A jaw of an air gripper swings on this post, which also ties the gripper's two side plates together.
- The plates are 2.5 mm thick with inner faces 20 mm apart. Each has a 5.7 mm hole for the post, with a 0.3 mm chamfer inside.
- The jaw's bore is 7.5 mm across and 19.8 mm long. It swings 19° and back, 10 million times.
- The jaw presses on the post with up to 1,650 N, across its axis.
- The post must not turn with the jaw.
- The back plate is fitted first; the front plate comes on last, over posts that already stand.
- Grease has to last between oilings.
- 12,000 posts a year.

Wear and load point to a hard skin on a tough core: 16MnCr5, turned, case-hardened and ground to 7.46 mm, for 0.04 mm of play in the jaw. The spigots and the threads are masked while the post is carburised: only 0.8 mm of wall stands round the M4 thread there, and a case 0.4 mm deep from both sides would leave it no tough core. A pocket 4 mm wide and 0.23 mm deep in the middle holds grease.

The 20 mm between the shoulders sets the plates' spacing. Spigots 2.2 mm long carry the load into the plates, so the screws see no shear. Each takes 825 N; between the chamfers 1.6 mm of its length bears, at about 90 MPa. They stop 0.3 mm short of the plates' outer faces, and the M4 screws in both ends can therefore clamp.

The two spigots differ. The back one is 0.03 mm larger than its hole and is pressed in, which keeps the post from turning. The front one is 0.06 mm smaller, so the last plate drops on easily. Bending at the pocket, taken as a plain beam, is about 160 MPa.

The model, in CadQuery:

```python
"""Pivot post. Its shoulders space the plates, and its spigots carry the jaw's load into them; the one at -Z is pressed into the back plate."""

import cadquery as cq

M4, M4_PITCH = 4, 0.7
M4_CORE = M4 - M4_PITCH
EDGE = 0.3  # lead-in of small holes and shaft ends
RUN = 0.04  # play of a running fit, off the shaft
BODY_T = 25
PLATE_T = 2.5
GAP = BODY_T - 2 * PLATE_T
POST_D, SPIGOT_D, SPIGOT_L, POST_THREAD = 7.5, 5.7, 2.2, 10
SPIGOT_PRESS, SPIGOT_PLAY = 0.03, 0.06  # tight in the back plate, against turning; free in the front one
POCKET_D, POCKET_W = 7, 4  # holds the pivot's grease

pocket = cq.Workplane("XY").circle(POST_D).circle(POCKET_D / 2).extrude(POCKET_W / 2, both=True)

post = (
    cq.Workplane("XY")
    .circle((POST_D - RUN) / 2)
    .extrude(GAP / 2, both=True)
    .edges("%CIRCLE")
    .chamfer(EDGE / 2)
    .cut(pocket)
)
for end, d in ((">Z", SPIGOT_D - SPIGOT_PLAY), ("<Z", SPIGOT_D + SPIGOT_PRESS)):
    post = (
        post.faces(end).workplane(origin=(0, 0, 0))
        .circle(d / 2)
        .extrude(SPIGOT_L)
        .faces(end)
        .edges()
        .chamfer(EDGE)
        .faces(end).workplane(origin=(0, 0, 0))
        .hole(M4, POST_THREAD)
    )

result = post.faces(">Z").workplane(origin=(0, 0, 0)).hole(M4_CORE)
```
